- Two lift chains raise a fork carriage by this part.
- Datum: centreline of the carriage, in the plane of the chains; x is positive toward the truck.
- Chain ends: M20 shanks, upright at y = ±200, with a nut above and below.
- Side plates of the carriage: inner faces at y = ±234, reaching from x = -50 to 44. The part must stay within that depth.
- A 25 mm cross plate stands below, with its front at x = -45; its top edge meets the part's underside.
- A hose manifold, 40 mm high, sits on top and is held by two M8 x 55 screws at y = ±60.
- Pull: up to 28 kN upward in each chain.
- Production: 120 a year.

The chains pull only 34 mm from the side plates, so a stout bar between those plates carries them almost directly. I saw it from 40 mm S355 plate, 85 mm wide and 468 mm long, and weld it to both side plates and the cross plate. Behind the cross plate the weld stops at y = ±175, as the corners of the lower nuts turn within 3 mm of that plate.

It lies from x = -45 to 40. The front is flush with the cross plate, and both edges stay inside the side plates' depth.

Each chain has a 22 mm clearance hole for its M20 shank. Across the hole 63 mm of width remains, so the stress is at most 28 kN x 34 mm / (63 x 40² / 6) = 57 MPa. The flat faces above and below seat the nuts, with which the chains are set to equal length.

Two M8 threads, 18 mm deep, take the manifold's screws, which reach 15 mm into the bar.

The part in CadQuery (millimetres):

```python
"""Anchor plate. Here the plane of the chains is x = -270, and the part's underside is z = 300."""

import cadquery as cq

SIDES = (-1, 1)  # near, far
PITCH = {3: 0.5, 4: 0.7, 5: 0.8, 6: 1, 8: 1.25, 10: 1.5, 12: 1.75, 16: 2, 20: 2.5}  # ISO metric coarse
CLEAR = {3: 3.4, 4: 4.5, 5: 5.5, 6: 6.6, 8: 9, 10: 11, 12: 13.5, 16: 17.5, 20: 22}  # ISO 273 medium
CHAIN_Y = 200
CHAIN_R = 85
SHEAVE_X = -185
PLATE_T = 25
PLATE_Y = 246.5
PLATE_X = (-320, -226)
PLATE_IN, TILT_PLATE_X = PLATE_Y - PLATE_T / 2, PLATE_X[0] + 5
ANCHOR_PLATE_Z = (300, 340)


def tapped(size, depth, pitch=None):
    """Blind threads; the core hole goes three pitches further."""
    pitch = pitch or PITCH[size]
    core = round(size - pitch + 0.01, 1)
    end = depth + 3 * pitch
    return (
        cq.Workplane("XZ")
        .polyline([
            (0, 0),
            (size / 2, 0),
            (size / 2, -depth),
            (core / 2, -depth),
            (core / 2, -end),
            (0, -end - 0.3 * core),
        ])
        .close()
        .revolve(360, (0, 0), (0, 1))
    )


plate = (
    cq.Workplane("XY", origin=(TILT_PLATE_X, 0, ANCHOR_PLATE_Z[0]))
    .box(85, 2 * PLATE_IN, ANCHOR_PLATE_Z[1] - ANCHOR_PLATE_Z[0], centered=(False, True, False))
    .copyWorkplane(cq.Workplane("XY", origin=(SHEAVE_X - CHAIN_R, 0, ANCHOR_PLATE_Z[1])))
    .pushPoints([(0, s * CHAIN_Y) for s in SIDES])
    .hole(CLEAR[20])
)
for s in SIDES:
    plate = plate.cut(tapped(8, 18).translate((SHEAVE_X - CHAIN_R, s * 60, ANCHOR_PLATE_Z[1])))

result = plate
```
